Two of these, one above and one below a set of 10 mm high connecting pieces, form the fork that carries a drone's camera. Seen from above, with the tilt axis along y = 0 and the roll axis along x = 0, a hub has M2 holes at (±14.5, 76) and (±14.5, 87), the idle bearing's holder at (−91, 14) and (−89.5, 28), and the tilt drive at (98.5, 20) and (94.5, 34). The camera's cage turns inside, between x −85 and 65, and sweeps 61 mm round the tilt axis; behind, the fork rolls ±30° round a fixed boss that begins at y 76, 20 mm across and flaring to 23.6 at a wall at y 95.5. Two 2 mm leads must be tied along the fork, hands will grip it, and a landing puts 31 N on the camera at the origin. The drone needs 500 a year.

As the connecting pieces hold the plates 10 mm apart, each plate works mainly in its own plane and can be thin: 1.5 mm aluminium 6061-T6. Laser cutting suits a flat outline of this size and needs no tool.

The inner edge runs at y 68, 7 mm outside the cage's sweep, and turns into the two arms with 52 mm radii, so the load meets no sharp corner. At the back, a notch 22 mm wide lets the plate roll round the fixed boss, and the plate ends at y 94, 1.5 mm short of the wall.

There are ten 2.2 mm holes. Eight meet the given neighbours, and two more, at (−63, 68) and (66, 68.5), take spacers that tie the plates together along the free stretches. Two slots of 28 × 9 save weight and give the cable ties a way through.

The outline and slots are chamfered 0.3 mm on both faces for hands and leads. This is done on the mill, because so long and thin a plate would suffer in the tumbler.

CAD program (FreeCAD, mm):

```python
"""Yoke plate."""

import FreeCAD as App
import Part
from FreeCAD import Vector
import math

TILT_Y = -134
HUB_SPACER = 1
ROLL_Y = -38
ROLL_SPAN = 20
MILL_CORNER = 3.5
YOKE_PLATE = 1.5
YOKE_BACK = 94
YOKE_INSIDE = 68
YOKE_NOTCH = 11
YOKE_EDGE = 0.3  # chamfer on both faces of a yoke plate, where hands and leads meet it
IDLER_TIP, DRIVE_TIP, YOKE_RADII = (-95, -87, 10), (92, 105, 16), (84, 98, 52)  # x, x, y; the outer arcs, and the inner ones
YOKE_SLOT = (28, 9)
YOKE_SLOTS = ((-36, 79, 10), (38, 79, -10))
HUB_BOLTS = [(x, y) for x in (-14.5, 14.5) for y in (76, 87)]
END_BOLTS, BOX_BOLTS, SPACER_BOLTS = [(-91, 14), (-89.5, 28)], [(98.5, 20), (94.5, 34)], [(-63, 68), (66, 68.5)]
YOKE_BOLTS = HUB_BOLTS + END_BOLTS + BOX_BOLTS + SPACER_BOLTS
M2_CLEAR = 2.2
Z = Vector(0, 0, 1)


def polyline(*points):
    return Part.makePolygon([Vector(x, y, 0) for x, y in points])


def radius_arc(start, end, radius):
    """The short arc between two points, bulging left of its travel, or right for a negative radius."""
    start, end = Vector(*start, 0), Vector(*end, 0)
    chord = end - start
    rise = radius - math.copysign(math.sqrt(radius**2 - (chord.Length / 2) ** 2), radius)
    middle = (start + end) * 0.5 + Z.cross(chord) * (rise / chord.Length)
    return Part.Arc(start, middle, end).toShape()


def slot(length, width):
    r = width / 2
    a = length / 2 - r
    wire = Part.Wire([
        polyline((-a, -r), (a, -r)),
        Part.Arc(Vector(a, -r, 0), Vector(a + r, 0, 0), Vector(a, r, 0)).toShape(),
        polyline((a, r), (-a, r)),
        Part.Arc(Vector(-a, r, 0), Vector(-a - r, 0, 0), Vector(-a, -r, 0)).toShape(),
    ])
    return Part.Face(wire).extrude(Z * YOKE_PLATE)


def yoke_outline():
    notch, (idler_out, idler_in, idler_y), (drive_in, drive_out, drive_y) = HUB_FACE, IDLER_TIP, DRIVE_TIP
    inner = YOKE_RADII[2]
    return Part.Face(Part.Wire([
        polyline((idler_in, drive_y), (idler_in, idler_y), (idler_out, idler_y)),
        radius_arc((idler_out, idler_y), (-YOKE_NOTCH, YOKE_BACK), YOKE_RADII[0]),
        polyline((-YOKE_NOTCH, YOKE_BACK), (-YOKE_NOTCH, notch), (YOKE_NOTCH, notch), (YOKE_NOTCH, YOKE_BACK)),
        radius_arc((YOKE_NOTCH, YOKE_BACK), (drive_out, drive_y), YOKE_RADII[1]),
        polyline((drive_out, drive_y), (drive_in, drive_y)),
        radius_arc((drive_in, drive_y), (drive_in - inner, YOKE_INSIDE), -inner),
        polyline((drive_in - inner, YOKE_INSIDE), (idler_in + inner, YOKE_INSIDE)),
        radius_arc((idler_in + inner, YOKE_INSIDE), (idler_in, drive_y), -inner),
    ]))


def is_upright(edge):
    return abs(edge.CenterOfMass.z - YOKE_PLATE / 2) < 0.01


def corners(shape, chosen):
    """The upright edges whose place in plan is chosen."""
    return [e for e in shape.Edges if is_upright(e) and chosen(e.CenterOfMass)]


def open_edges(shape):
    """A plate's outline and its slots, without the bolt holes."""
    return [e for e in shape.Edges if not is_upright(e) and len(e.Vertexes) > 1]


HUB_Y = ROLL_Y - ROLL_SPAN - TILT_Y
HUB_FACE = HUB_Y - HUB_SPACER

plate = yoke_outline().extrude(Z * YOKE_PLATE)
plate = plate.makeFillet(MILL_CORNER, corners(plate, lambda p: abs(p.y - HUB_FACE) < 0.01))
plate = plate.makeFillet(YOKE_PLATE, corners(
    plate, lambda p: abs(p.y - YOKE_BACK) < 0.01 or p.y < IDLER_TIP[2] + 1 or p.x > DRIVE_TIP[0] - 1))

cuts = [Part.makeCylinder(M2_CLEAR / 2, YOKE_PLATE, Vector(x, y, 0)) for x, y in YOKE_BOLTS]
for x, y, angle in YOKE_SLOTS:
    opening = slot(*YOKE_SLOT)
    opening.Placement = App.Placement(Vector(x, y, 0), App.Rotation(Z, angle))
    cuts.append(opening)
plate = plate.cut(cuts)

result = plate.makeChamfer(YOKE_EDGE, open_edges(plate))
Part.show(result)
```
